- Fixed foot of a floor-standing robot arm; 300 a year.
- Datum: axis 1, at the top of the mounting plate. The plate reaches from 680 mm behind the axis to 430 mm ahead, and is 850 mm wide.
- Plate: eight M24 threads on an 800 mm circle, in pairs 7.5° either side of each diagonal. Two 12 mm pins stand 740 mm apart on one diagonal.
- Turning reducer: seats at 200 mm height, with a 440 mm pilot that reaches 30 mm down. Its underside has 24 M12 threads on a 484 mm circle.
- Connector panel: upright, 644 mm behind the axis, centred 88 mm up. Behind it, its connectors fill 224 by 84 mm. Cables run from there to the reducer's hollow centre.
- A 40 mm pin turns with the arm at 292 mm radius, its tip 220 mm up. It starts at the front and must be stopped just beyond ±170°.
- Loads: 12 kN m of turning torque, 27 kN m of tilting moment.

The base has to join a round reducer to four corner fixings and leave a cable way to the rear. A cored casting does that in one piece. Ductile iron also takes the shock of the stop.

A bell with a wall of about 15 mm carries the reducer. Its top rim is 35 mm thick, and the reducer's screws enter from below. A 22 mm skirt ties the bell to four feet, 48 mm thick under the bolt heads. Along a diagonal, the tilting moment puts about 27 / 0.79 / 2 = 17 kN on each M24, which is small beside its preload. At the front and both sides, the underside is relieved by 5 mm between the feet.

One pin enters a round hole. The other enters a slot 1 mm longer than the pin, so the 740 mm spacing need not be exact.

A tunnel with 13 mm walls leads to the panel. At the rear, a lug about 45 mm wide at the pin's tip stops the arm near 171.6°.

The part in build123d (millimetres):

```python
"""Base."""

import math
from functools import cache
from typing import NamedTuple
from build123d import *

STOCK, DRAFT = 4, 2  # on machined faces of castings; degrees
LEAD = 0.8
GROOVE_W = 3
GROOVE_H = 2
PITCH = {3: 0.5, 4: 0.7, 5: 0.8, 6: 1, 8: 1.25, 10: 1.5, 12: 1.75, 16: 2, 20: 2.5, 24: 3}
CLEAR = {3: 3.4, 4: 4.5, 5: 5.5, 6: 6.6, 8: 9, 10: 11, 12: 13.5, 16: 17.5, 20: 22, 24: 25}
HEAD_D = {3: 5.5, 4: 7, 5: 8.5, 6: 10, 8: 13, 10: 16, 12: 18, 16: 24, 20: 30, 24: 46}  # ISO 4762; M24: over the washer
PIN_FLOAT = 0.5
WAYS = {"+X": (1, 0, 0), "-X": (-1, 0, 0), "+Y": (0, 1, 0), "-Y": (0, -1, 0), "+Z": (0, 0, 1), "-Z": (0, 0, -1)}
CENTRE = ((0, 0),)
UP = (Align.CENTER, Align.CENTER, Align.MIN)
CUT = Mode.SUBTRACT


def facing(way, x=0, y=0, z=0, turn=0):
    """The plane through a point whose normal looks that way, turned about it."""
    plane = Plane((x, y, z), x_dir=WAYS["+Y" if way[1] == "X" else "+X"], z_dir=WAYS[way])
    return Plane(plane.location * Rot(0, 0, turn))


def polar(r, angle, about=(0, 0)):
    return about[0] + r * math.cos(math.radians(angle)), about[1] + r * math.sin(math.radians(angle))


def ring(d, count, first=0, about=(0, 0)):
    return tuple(polar(d / 2, first + 360 * k / count, about) for k in range(count))


def corners(w, h, x=0, y=0):
    return tuple((x + u * w / 2, y + v * h / 2) for u, v in ((1, 1), (-1, 1), (-1, -1), (1, -1)))


def oblong(w, h, r, x=0, y=0):
    """A rounded rectangle, as the circles (x, y, radius) that its outline wraps."""
    return tuple((*p, r) for p in corners(w - 2 * r, h - 2 * r, x, y))


def inset(circles, by):
    return tuple((x, y, r - by) for x, y, r in circles)


def outline(circles):
    """The face that a taut band wraps round circles, given anticlockwise."""
    with BuildSketch() as sketch:
        if len(circles) == 1:
            with Locations(circles[0][:2]):
                Circle(circles[0][2])
        else:
            pairs = list(zip(circles, circles[1:] + circles[:1]))
            out = [math.degrees(math.atan2(b[1] - a[1], b[0] - a[0]) - math.acos((a[2] - b[2]) / math.dist(a[:2], b[:2]))) for a, b in pairs]
            with BuildLine():
                for k, (a, b) in enumerate(pairs):
                    middle = out[k - 1] + (out[k] - out[k - 1]) % 360 / 2
                    ThreePointArc(*(polar(a[2], angle, a) for angle in (out[k - 1], middle, out[k])))
                    Line(polar(a[2], out[k], a), polar(b[2], out[k], b))
            make_face()
    face = sketch.face()
    return face if face.normal_at().Z > 0 else -face


class Seat(NamedTuple):
    """A round face (no depth) or bore. Inside `core` the blank is open; `over` is the stock above the plane."""
    name: str
    on: Plane
    d: float
    depth: float = 0
    core: float = 0
    lead: float = 0
    over: float = STOCK + 1
    at: tuple = CENTRE

    def section(self):
        r, c = self.d / 2, self.core / 2
        mouth = [(r + self.lead, self.over), (r + self.lead, 0), (r, -self.lead)] if self.lead else [(r, self.over)]
        return [(c, self.over), *mouth, (r, -self.depth), (c, -self.depth)]


class Flat(NamedTuple):
    """An open joint face, w by h."""
    name: str
    on: Plane
    w: float
    h: float
    at: tuple = CENTRE


class Groove(NamedTuple):
    """For an O-ring in a joint face, along the rim of `path`."""
    name: str
    on: Plane
    path: Face
    at: tuple = CENTRE


class Slot(NamedTuple):
    """A reamed hole `w` across, milled longer by PIN_FLOAT each way along the plane's x."""
    name: str
    on: Plane
    w: float
    depth: float
    at: tuple = CENTRE


class Holes(NamedTuple):
    """kind: drill, ream, flat (a counterbore) or tap. `depth` is that of the full diameter or thread."""
    name: str
    on: Plane
    at: tuple
    d: float
    depth: float
    kind: str = "drill"
    through: bool = False
    over: float = 0.5
    fine: float = 0

    @property
    def pitch(self):
        return self.fine or PITCH[self.d]

    @property
    def drill(self):
        return {"tap": lambda: round(self.d - self.pitch + 0.01, 1), "ream": lambda: self.d - (0.2 if self.d <= 13 else 0.5)}.get(self.kind, lambda: self.d)()

    @property
    def drilled(self):
        return self.depth + (2 * self.pitch if self.kind == "tap" else 0.5 if self.kind == "ream" else 0)

    def section(self):
        r, c = self.d / 2, self.drill / 2
        if self.through or self.kind == "flat":
            return [(0, self.over), (r, self.over), (r, -self.depth), (0, -self.depth)]
        if self.kind == "tap":
            return [(0, self.over), (r, self.over), (r, -self.depth), (c, -self.depth), (c, -self.drilled), (0, -self.drilled - 0.6 * c)]
        return [(0, self.over), (r, self.over), (r, -self.drilled), (0, -self.drilled - 0.6 * r)]

    def from_behind(self):
        return flipped(self, -self.depth)


def flipped(feature, offset=0):
    """The same points, on the plane at that offset that looks the other way."""
    on = feature.on.offset(offset)
    return feature._replace(on=Plane(on.origin, x_dir=on.x_dir, z_dir=-on.z_dir), at=tuple((x, -y) for x, y in feature.at))


class Bolts(NamedTuple):
    """Screws across a joint face, whose normal looks toward their heads; `sink` is the counterbore's depth."""
    name: str
    on: Plane
    at: tuple
    m: int
    length: int
    grip: float
    sink: float = 0
    washer: float = 0

    def clearance(self):
        return Holes(self.name, self.on.offset(self.grip), self.at, CLEAR[self.m], self.grip, through=True)

    def counterbore(self):
        return Holes(self.name, self.on.offset(self.grip + self.sink), self.at, HEAD_D[self.m] + 2, self.sink, "flat")

    def passage(self):
        return [self.counterbore(), self.clearance()] if self.sink else [self.clearance()]

    def tapped(self, wall=0):
        return Holes(self.name, self.on, self.at, self.m, wall or math.ceil(self.length - self.grip - self.washer + 1.5 * PITCH[self.m]), "tap", bool(wall))


class Dowels(NamedTuple):
    """ISO 2338 pins, two diameters long, half in each side of a joint face. A diamond pin only keeps the joint from turning about the plane's origin"""
    name: str
    on: Plane
    at: tuple
    d: int
    diamond: bool = False

    def below(self):
        return Holes(self.name, self.on, self.at, self.d, self.d + 1, "ream")

    def above(self, wall=0):
        return flipped(Holes(self.name, self.on, self.at, self.d, wall or self.d + 1, "ream", bool(wall)))

    def slot(self):
        """The first of two pins centres the joint. The second stands in a slot that points at the first"""
        holes = self.above()
        first, second = (holes.on.from_local_coords(at) for at in holes.at)
        return Slot("pin slot", Plane(second, x_dir=first - second, z_dir=holes.on.z_dir), holes.d, holes.depth)


class Sheet(NamedTuple):
    """A blank: corners (x, y, radius), holes (x, y, d), windows (x, y, w, h, radius), and bends (x, degrees) across it, of radius t."""
    t: float
    rim: tuple
    holes: tuple = ()
    windows: tuple = ()
    bends: tuple = ()
    k: float = 0.38
    cutouts: tuple = ()  # windows given by their corners

    def allowance(self, angle):
        return math.radians(abs(angle)) * self.t * (1 + self.k)

    @property
    def bend_start(self):
        return self.bends[0][0] - self.allowance(self.bends[0][1]) / 2


def sized(points, d):
    return tuple((x, y, d) for x, y in points)


LUG_T, LOCK_WASHER = 2, (14.8, 2)  # an earth wire's ring lug; its screw's spring washer, pressed flat


def gauge_hole(on):
    """Each axis has one in both its links, on the same radius. A gauge with two pins enters the pair at the axis' zero, where the resolver is calibrated"""
    return Holes("gauge hole", on, CENTRE, 6, 5, "ream", over=2)


def radial(r, angle, z):
    return Plane(Rot(0, 0, angle) * facing("+X", r, 0, z).location)


def earth_screw(on):
    """It clamps one wire's lug on bare metal, under a captive spring washer; the wire leaves along the plane's x."""
    return Bolts("earth screw", on, CENTRE, 8, 16, LUG_T, washer=LOCK_WASHER[1])


def spot_face(screw):
    return Holes("spot face", screw.on.offset(STOCK), CENTRE, 22, STOCK, "flat")


STRAP_HOLES = ((0, 0), (-20, 0))
STRAP = Sheet(3, ((-31, -12, 4), (78, -12, 2), (78, -17, 2), (86, -17, 2), (86, 17, 2), (78, 17, 2), (78, 12, 2), (-31, 12, 4)), sized(STRAP_HOLES, CLEAR[6]), bends=((17, 90), (36.5, -90)))


def strap_bolts(on):
    return Bolts("bracket screws", on, STRAP_HOLES, 6, 10, STRAP.t)


BASE_H, BASE_DECK, BASE_REAR, FOOT_T = 200, 165, -644, 48
BELL = ((334, -STOCK), (326, 122, 30), (270, 172, 20), (268, BASE_H + STOCK))
BELL_ROOM = ((319, -STOCK - 1), (311, 116, 20), (256, BASE_DECK, 3), (214, BASE_DECK), (214, BASE_H + STOCK + 1))
FOOT, SKIRT, SKIRT_T = oblong(150, 192, 42, 361), oblong(696, 696, 150), 22
RELIEF_W, RELIEF_H = 332, 5
BASE_SIDES, BUTTRESS, BUTTRESS_Y, BUTTRESS_H, SILL_H = (0, 90, 270), (110, 104, 30, 290), 128, 128, 66
SILL_X, BASE_WALL = 342, 15  # a sill's face; buttresses and sills are cored to one wall
KNOB_RING, KNOB_R, KNOB_Z, KNOB_H = ring(560, 24, 7.5), 21, 134, 54
TUNNEL_W, TUNNEL_H, TUNNEL_WALL, PANEL_Z = 310, 176, 13, 88
PANEL_ON, PANEL_WINDOW = facing("-X", BASE_REAR, 0, PANEL_Z), oblong(236, 104, 12)
DRAIN_ON, DRAIN_D = facing("+X", 312, 0, 160), 25
STOP_R = 292
STOP_LUG_Z = 250
FOOT_BOLTS = Bolts("foot bolts", Plane.XY, ring(800, 4, 37.5) + ring(800, 4, 52.5), 24, 100, FOOT_T, STOCK)
FOOT_DOWELS = Dowels("guide pins", Plane.XY, ring(740, 2, 45), 12)
PANEL_BOLTS = Bolts("panel screws", PANEL_ON, corners(262, 130) + corners(90, 130), 6, 16, 5)
BASE_STRAPS = [facing("-Z", -410, y, 146) for y in (36, -36)]
BASE_EARTHS = [earth_screw(facing("-X", -530, y, 124, 90)) for y in (-100, 100, 75)]  # for the motors' feed, the welding feed and the frame's bond, on bosses behind the panel's window
GAUGE_1 = 135  # degrees from the front
R1_PILOT = 440
R1_CASE_BOLTS = Bolts("reducer screws", facing("-Z", z=BASE_H), ring(484, 24, 7.5), 12, 55, 32, STOCK)


def polygon(points, on=Plane.XY):
    """A face through corners (u, v), rounded where a corner has a radius as well."""
    with BuildSketch() as sketch:
        Polygon(*(p[:2] for p in points), align=None)
        for p in points:
            if len(p) > 2:
                fillet(sketch.vertices().sort_by_distance((*p[:2], 0))[0], p[2])
    face = sketch.face()
    return on * (face if face.normal_at().Z > 0 else -face)


def turned(profile, on=Plane.XY, mode=Mode.ADD):
    """Revolves (radius, height) about the plane's normal."""
    return revolve(polygon(profile, Plane(on.location * Plane.XZ.location)), Axis(on.origin, on.z_dir), mode=mode)


def solid_of(profile):
    return ((0, profile[0][1]), *profile, (0, profile[-1][1]))


def pad(circles, on, height, edge=0, draft=DRAFT, mode=Mode.ADD):
    """A drafted boss on a plane, or on each of a list, its top edge rounded."""
    with BuildPart() as boss:
        extrude(outline(circles), height, taper=draft)
        if edge:
            fillet(boss.edges().group_by(Axis.Z)[-1], edge)
    add([plane.location * boss.solid() for plane in (on if isinstance(on, list) else [on])], mode=mode)


def machine(*cuts):
    tools = []
    for cut in cuts:
        with BuildPart() as tool:
            if isinstance(cut, Flat):
                Box(cut.w, cut.h, STOCK + 2, align=UP)
            elif isinstance(cut, Groove):
                outer, inner = (Face(cut.path.outer_wire().offset_2d(side * GROOVE_W / 2)) for side in (1, -1))
                extrude(outer - inner, GROOVE_H, dir=WAYS["-Z"])
            elif isinstance(cut, Slot):
                extrude(outline(sized(ring(2 * PIN_FLOAT, 2), cut.w / 2)), cut.depth, dir=WAYS["-Z"])
            else:
                turned(cut.section())
        tools += [cut.on.location * Pos(*at) * tool.solid() for at in cut.at]
    if tools:
        add(tools, mode=CUT)


def buttresses(wall, low):
    places = [facing("+Z", *polar(BUTTRESS_Y, turn + side), low, turn) for turn in BASE_SIDES for side in (-90, 90)]
    pad(inset(oblong(*BUTTRESS), wall), places, BUTTRESS_H - wall - low, 0 if wall else 12, 6)


@cache
def base_outside():
    sole = Plane.XY.offset(-STOCK)
    with BuildPart() as base:
        turned(solid_of(BELL))
        pad(SKIRT, sole, SKIRT_T + STOCK, 8)
        pad(FOOT, [facing("+Z", z=-STOCK, turn=turn) for turn in range(45, 360, 90)], FOOT_T + 2 * STOCK - 1, 8)
        buttresses(0, -STOCK)
        pad(oblong(50, 200, 14, SILL_X - 25), [facing("+Z", z=-STOCK, turn=turn) for turn in BASE_SIDES], SILL_H + STOCK, 8)
        pad(((0, 0, KNOB_R),), [facing("+Z", x, y, KNOB_Z) for x, y in KNOB_RING], KNOB_H, 10, 4)
        pad(oblong(400, TUNNEL_W + 10, 20, BASE_REAR + 203), sole, TUNNEL_H + STOCK, 10, 1.5)
        pad(oblong(290, 158, 14), PANEL_ON.offset(-14), 14 + STOCK, draft=0)
        pad(oblong(46, 52, 12, -STOP_R - 4), Plane.XY.offset(120), STOP_LUG_Z - 120, 6)  # fixed stop of axis 1
        pad(((0, 0, 22), (0, -34, 24)), DRAIN_ON.offset(-40), 40, draft=0)
    return base.part


@cache
def base_room():
    with BuildPart() as room:
        turned(solid_of(BELL_ROOM))
        buttresses(BASE_WALL, -STOCK - 1)
        pad(oblong(50, 2 * BUTTRESS_Y, 8, SILL_X - 25 - BASE_WALL), [facing("+Z", z=-STOCK - 1, turn=turn) for turn in BASE_SIDES], SILL_H - BASE_WALL + STOCK + 1, 5)
        pad(oblong(380, TUNNEL_W + 10 - 2 * TUNNEL_WALL, 16, BASE_REAR + 214), Plane.XY.offset(-STOCK - 1), TUNNEL_H - TUNNEL_WALL + STOCK + 1, 8, 1.5)
        pad(PANEL_WINDOW, PANEL_ON.offset(-40), 41 + STOCK, draft=0)
        for on in BASE_STRAPS:
            pad(oblong(56, 34, 10, -9), on.offset(-20), 20, 3, mode=CUT)
        for screw in BASE_EARTHS:
            pad(((0, 0, 10), (-34, 0, 14)), screw.on.offset(-20), 22, draft=0, mode=CUT)
    return room.part


BASE_CLAMPS = [Holes("clamping holes", facing("+Z", z=BASE_H), ring(484, 12, 15), 8, BASE_H - BASE_DECK, "tap", True, STOCK + 1),
               Holes("clamping holes", facing("+Z", z=FOOT_T + STOCK - 1), ring(820, 4, 45), 8, FOOT_T + 2 * STOCK, "tap", True)]  # they hold the casting on the mill
BASE_JIG = [*BASE_CLAMPS, Holes("drain port", DRAIN_ON, CENTRE, DRAIN_D, 52), *(strap_bolts(on).tapped() for on in BASE_STRAPS)]
BASE_CUTS = [Flat("feet", facing("-Z", -144), 1020, 730), R1_CASE_BOLTS.counterbore(), FOOT_DOWELS.above(), FOOT_DOWELS.slot(),
             Seat("reducer face", facing("+Z", z=BASE_H), 540, core=428), Seat("reducer pilot", facing("+Z", z=BASE_H), R1_PILOT, BASE_H - BASE_DECK + 1, 428, LEAD, 0.5),
             R1_CASE_BOLTS.clearance().from_behind(), FOOT_BOLTS.clearance().from_behind(), FOOT_BOLTS.counterbore(), Flat("panel face", PANEL_ON, 300, 168), PANEL_BOLTS.tapped(), *map(spot_face, BASE_EARTHS)]
BASE_RELIEFS = [Flat("relief", facing("-Z", *polar(310, turn), RELIEF_H, turn), 110, RELIEF_W) for turn in BASE_SIDES]
BASE_LAST = [*(screw.tapped() for screw in BASE_EARTHS), gauge_hole(radial(BELL[-1][0], GAUGE_1, BASE_H - 7))]
outside = base_outside()
rooms = [base_room()]
cuts = BASE_JIG + BASE_CUTS + BASE_RELIEFS + BASE_LAST

with BuildPart() as piece:
    add(outside)
    for room in rooms:
        add(room, mode=CUT)
    machine(*cuts)

result = piece.part
```
